We need 600 side guides a year for the pallet bays of a palletizing cell. Each bay has one on the left and one on the right, and they centre the pallet as it is pushed in by hand.

Measure from the bay's centreline, the floor, and the rear face of the floor beam:
- the pallet is 1100 wide and slides on tracks 6.35 thick, whose outer edges are 555 from the centreline and end 1200 behind the beam;
- the guide is fixed to the track's edge and to the beam, and stands on the floor;
- fork openings in the pallet's sides begin 25 above its underside and must stay free;
- pallets arrive up to 50 off centre.

Expect a sideways push of 400 N at the guide's free end, and scrapes every day.

A strip on edge does this: laser-cut from 9.53 mild steel plate, bent once, and powder-coated only after it is welded to the track and the beam.

- **Height:** 30. The fork openings begin at 6.35 + 25 = 31.35, so they stay clear, and nearly 24 of the strip faces the pallet.
- **Straight run:** 1200, as long as the track it is welded to. Its face at 555 leaves the pallet 5 of play a side.
- **Flare:** the last 150 bends outward by 20°, which opens the mouth by 51. With the play, a pallet 56 off centre still enters.
- **Strength:** the flare stands free beyond the weld. 400 N x 150 mm over a section modulus of 30 x 9.53² / 6 = 454 mm³ gives 132 MPa, under the steel's 235.

The inside bend radius is 10, about the plate's thickness. The strip is the same above and below its middle, so turning it over gives the other hand. The cut edges are broken by 0.3.

The model, in build123d:

```python
"""Pallet guide. x = 0 is its face toward the pallet, 555 from the bay's centreline, with the pallet on the +x side; y = 0 is the beam's rear face; z = 0 is the guide's mid-height, 15 above the floor."""

import math
from functools import cache
from build123d import *

ON_Z = Plane.XY
EDGE_BREAK = 0.3  # cut edges that a hand meets are brushed or milled back by this much before they are coated


def polar(r, angle):
    return r * math.cos(math.radians(angle)), r * math.sin(math.radians(angle))


def outline(*points):
    """A sketch through (u, v) or (u, v, corner radius)."""
    turn = sum(p[0] * q[1] - q[0] * p[1] for p, q in zip(points, points[1:] + points[:1]))
    with BuildSketch() as sketch:
        Polygon(*[p[:2] for p in (points if turn > 0 else points[::-1])], align=None)
        for u, v, r in (p for p in points if len(p) == 3 and p[2]):
            fillet(sketch.vertices().sort_by_distance((u, v, 0))[0], r)
    return sketch.sketch


def prism(on, sketch, a, b, mode=Mode.ADD):
    extrude(on.offset(a) * sketch, amount=b - a, dir=on.z_dir, mode=mode)


COMB_T = 9.53
SKID = (240, 1200)
GUIDE_HIGH = 30
GUIDE_FLARE = (150, 20)


def strip(on, points, thickness, radius, a, b):
    """Bent sheet: points follow one face, the metal lies to their left, and radius is the inside of each bend."""
    ways = [(Vector(q) - Vector(p)).normalized() for p, q in zip(points, points[1:])]
    near, far = [], []
    for k, p in enumerate(points):
        before, after = ways[max(k - 1, 0)], ways[min(k, len(ways) - 1)]
        shift = Vector(-before.Y - after.Y, before.X + after.X) * (thickness / (1 + before.dot(after)))
        turn = before.cross(after).Z
        radii = (0, 0) if abs(turn) < 1e-6 else (radius + thickness, radius) if turn > 0 else (radius, radius + thickness)
        near.append((*p, radii[0]))
        far.append((p[0] + shift.X, p[1] + shift.Y, radii[1]))
    prism(on, outline(*near, *far[::-1]), a, b)


def break_edges(part, thickness, size):
    """Chamfers both sides of a sheet's outline and windows; a size of 0 leaves it as it comes off the laser."""
    across = lambda edge: abs(edge.length - thickness) < 0.01
    cuts = [face for face in part.faces() if len(face.edges().filter_by(across)) == 2]
    if size:
        chamfer([edge for face in cuts for edge in face.edges() if not across(edge)], size)


GUIDE_SECTION, GUIDE_R = [(0, 0), (0, SKID[1]), tuple(Vector(0, SKID[1]) + polar(GUIDE_FLARE[0], 90 + GUIDE_FLARE[1]))[:2]], 10


@cache
def make_pallet_guide(broken=EDGE_BREAK):
    with BuildPart() as part:
        strip(ON_Z, GUIDE_SECTION, COMB_T, GUIDE_R, -GUIDE_HIGH / 2, GUIDE_HIGH / 2)
        break_edges(part, COMB_T, broken)
    return part.part


result = make_pallet_guide()
```
